If a limit sensor fails, a lifting screw must not drive its nut off the end. This part sits on the screw's top and ends the travel.

- Screw end: plain, 18 mm across and 16 mm long, above a 24 mm thread. It may be cross-drilled.
- The nut comes up from below; its flat top reaches from about 25 to 34 mm diameter.
- The motor at its peak pushes 9 kN through each of four such nuts, away from the screw, or up to 35 kN through one that arrives first.
- The part turns with the screw inside a post of 35 mm bore that does not turn, and must never touch it.
- The nut is fitted first, over the same screw end.
- Greased surroundings, no access in service.
- Needed: 600 a year.

Because the nut has to pass over the screw's end first, the stop must be a separate ring that is fixed afterwards. The push tries to draw it off, so I hold it with an 8 mm cross pin, not by friction.

The ring is turned from quenched and tempered 42CrMo4, 32 mm outside with an 18 mm bore. That leaves 1.5 mm to the post all round. The nut meets it between 25 and 31 mm diameter, 264 mm², so 9 kN gives 34 MPa, and 35 kN gives 133 MPa, which the bronze nut stands too.

It is 16 mm high, as long as the plain end, with the pin hole at half height. A heavy-duty 6 mm spring pin shears at 26 kN over its two sections, so it would fail if one nut arrives first with 35 kN. One of 8 mm shears at 42 kN and holds. Less its tapered ends of 1.8 mm, it bears on 2 x 4.2 x 8 = 67 mm² of ring: 134 MPa at 9 kN, and 520 MPa at 35 kN. That is too much for C45, which yields at 430 MPa even when quenched and tempered; 42CrMo4 yields at 750 MPa.

The hole leaves 115 mm² of the screw's end, which 35 kN pulls with 304 MPa. I ask the screw's designer for an 8 mm cross hole at half the height of the plain end, and for quenched and tempered C45, which stands that. A 30 mm spring pin ends inside the ring's 32 mm, so nothing sticks out to catch the post.

The edges are chamfered 0.5 mm, which also leads the ring onto the screw.

CAD program (build123d, mm):

```python
"""Stop ring, of quenched and tempered 42CrMo4."""

import math
from build123d import *

SCREW_NECK = 18
RING_D, RING_H, RING_PIN = 32, 16, (8, 30)  # the upper hard stop, on the screw's top
RING_OUT, RING_IN = [(RING_D, 0, 0.5), (RING_D, RING_H, 0.5)], [(SCREW_NECK, 0, 0.5), (SCREW_NECK, RING_H, 0.5)]


def chamfered(points):
    """The corners (diameter, z) of a closed profile, with each chamfer worked out."""
    corners = []
    for before, point, after in zip(points[-1:] + points, points, points[1:] + points[:1]):
        for other in (before, after) if len(point) > 2 else ():
            share = point[2] / math.hypot((other[0] - point[0]) / 2, other[1] - point[1])
            corners.append((point[0] + (other[0] - point[0]) * share, point[1] + (other[1] - point[1]) * share))
        corners += [point] if len(point) == 2 else []
    return corners


def section(outside, bore=None):
    """Half section of a turned piece, to be revolved about z."""
    bore = bore or [(0, outside[0][1]), (0, outside[-1][1])]
    with BuildSketch(Plane.XZ) as half:
        Polygon(*[(d / 2, z) for d, z in chamfered(outside + bore[::-1])], align=None)
    return half.sketch


with BuildPart() as ring:
    revolve(section(RING_OUT, RING_IN), Axis.Z)
    with Locations((0, 0, RING_H / 2)):
        Cylinder(RING_PIN[0] / 2, 2 * RING_D, rotation=(0, 90, 0), mode=Mode.SUBTRACT)

result = ring.part
```
